Make the front of an infrared obstacle sensor that a toy robot holds in its hand. It should look like a pair of barrels and carry the light of one emitter and one receiver. One a robot, 100,000 a year.

Datum: centre of the sensor box's front face, z forward.

- The box is two shells that close from above and below and are then welded. Together they leave a window 16.9 x 5.9 mm in a wall 1.2 mm thick. The box is 30 mm wide and 12 mm high outside, 9.6 mm high inside. A circuit board starts 2.7 mm behind the datum.
- Emitter and receiver are 3 mm diodes at x = ±6.5 mm, pointing forward. Their domes end at z = 2.7 mm. Their 3.8 mm flanges lie from z = -1.6 to -0.6 mm, and their leads go straight back.

Small fingers will pull at it, and it must not come out.

The two shells close round this piece, so they can hold it without glue or screws. Behind the face is a neck of 16.8 x 5.8 mm, 1.3 mm long, for the 1.2 mm wall. Behind that comes a flange 8 mm high. It overlaps the window by about 1 mm above and below, so once the shells are welded it can't be pulled out. The flange ends at z = -2.5 mm, just clear of the board.

In front are two 15 mm discs joined by a bridge, 1.8 mm thick, with 11 mm rings rising to 3.8 mm. The diodes' domes stay 1.1 mm below that rim, out of reach of knocks. Each sits in a 3.2 mm hole that opens to 9 mm, a cone of about 50° to each side, which leaves the beam free.

A channel 4 mm high across the back takes the diodes' flanges. Open over the whole 13 mm from emitter to receiver, it would let the emitter's side light reach the receiver directly and pass for an obstacle. So a rib parts it at x = 0, 1.2 mm thick and as high as the channel, from its floor at z = 0.2 mm back to z = -2.5 mm; the diodes' flanges stay 4 mm clear of it. I mould it in ABS, with carbon black in its colour so that the rib stops infrared too; two slides form the grooves above and below the neck.

The part in build123d (millimetres):

```python
"""Sensor face. Its back is z = 0; the shells close round its neck."""

from build123d import *

PITCH = 6
HALF = PITCH / 2
DRAFT = 0.6
BOX_T = 12
BOX_WALL = 1.2
SENSOR = (30, 24)
BARREL_X, BARREL_D, BARREL_RING, BARREL_MOUTH, BARREL_THROAT = 6.5, 15, 11, 9, 3.2
FACE_T, BARREL_H, BARREL_CONE = 1.8, 3.8, 2.4
FACE_NECK, FACE_FLANGE = (16.8, 5.8), 8
LIGHT_RIB = 1.2
SIDES = (-1, 1)  # toward -x, then toward +x
ON_FOOT = (Align.CENTER, Align.CENTER, Align.MIN)


def on(axis, level=0):
    """The plane across an axis; sketches on it use the other two coordinates in the order x, y, z."""
    return {"x": Plane.YZ.offset(level), "y": Plane.XZ.offset(-level), "z": Plane.XY.offset(level)}[axis]


def span(width, middle=0):
    return middle - width / 2, middle + width / 2


def outline(plane, corners, r=0):
    """A polygon; a corner's third number is its own radius."""
    with BuildSketch(plane) as sketch:
        Polygon(*[c[:2] for c in corners], align=None)
        for u, v, radius, *_ in [(*c, r) for c in corners]:
            if radius:
                fillet(sketch.vertices().sort_by_distance((u, v, 0))[0], radius)
    return sketch.sketch


def rect(plane, u, v, r=0):
    return outline(plane, [(min(u), min(v)), (max(u), min(v)), (max(u), max(v)), (min(u), max(v))], r)


def discs(plane, d, *centres):
    with BuildSketch(plane) as sketch:
        with Locations(*(centres or [(0, 0)])):
            Circle(d / 2)
    return sketch.sketch


def pad(sketch, *levels, draft=DRAFT, mode=Mode.ADD):
    """Extrudes a sketch to each level, narrowing by the draft."""
    solids = []
    for face in sketch.faces():
        axis = Vector(*(abs(round(v)) for v in face.normal_at()))
        for level in levels:
            way = axis * (level - face.center().dot(axis))
            solid = Solid.extrude(face, way)
            if draft:
                sides = [f for f in solid.faces() if abs(f.normal_at().dot(axis)) < 0.5]
                solid = solid.draft(sides, Plane(face.center(), z_dir=way), draft)
            solids.append(solid)
    add(solids, mode=mode)


def pocket(sketch, *levels, draft=DRAFT):
    pad(sketch, *levels, draft=draft, mode=Mode.SUBTRACT)


def slab(x, y, z, mode=Mode.ADD):
    pad(rect(on("z", z[0]), x, y), z[1], draft=0, mode=mode)


def hole(sketch, level):
    pocket(sketch, level, draft=0)


SENSOR_FRONT = -SENSOR[1] / 2
FLANGE_BACK = SENSOR_FRONT + 2 * BOX_WALL + 0.1
BARRELS = [(s * BARREL_X, 0) for s in SIDES]
FACE_GROOVE = -BOX_WALL - 0.1

with BuildPart() as face:
    with BuildSketch():
        Rectangle(2 * BARREL_X, BOX_T)
        with Locations(*BARRELS):
            Circle(BARREL_D / 2)
    extrude(amount=FACE_T)
    pad(discs(on("z", FACE_T), BARREL_RING, *BARRELS), BARREL_H)
    slab(span(FACE_NECK[0]), span(FACE_NECK[1]), (FACE_GROOVE, 0))
    slab(span(FACE_NECK[0]), span(FACE_FLANGE), (SENSOR_FRONT - FLANGE_BACK, FACE_GROOVE))
    for x, y in BARRELS:
        with Locations((x, y, BARREL_H - BARREL_CONE)):
            Cone(BARREL_THROAT / 2, BARREL_MOUTH / 2, BARREL_CONE, align=ON_FOOT, mode=Mode.SUBTRACT)
    hole(discs(on("z", -HALF), BARREL_THROAT, *BARRELS), BARREL_H)
    for s in SIDES:  # the rib between them keeps the emitter's side light from the receiver
        pocket(rect(on("z", SENSOR_FRONT - FLANGE_BACK), (s * LIGHT_RIB / 2, s * (FACE_NECK[0] + 1) / 2), span(4)), 0.2, draft=1)

result = face.part
```
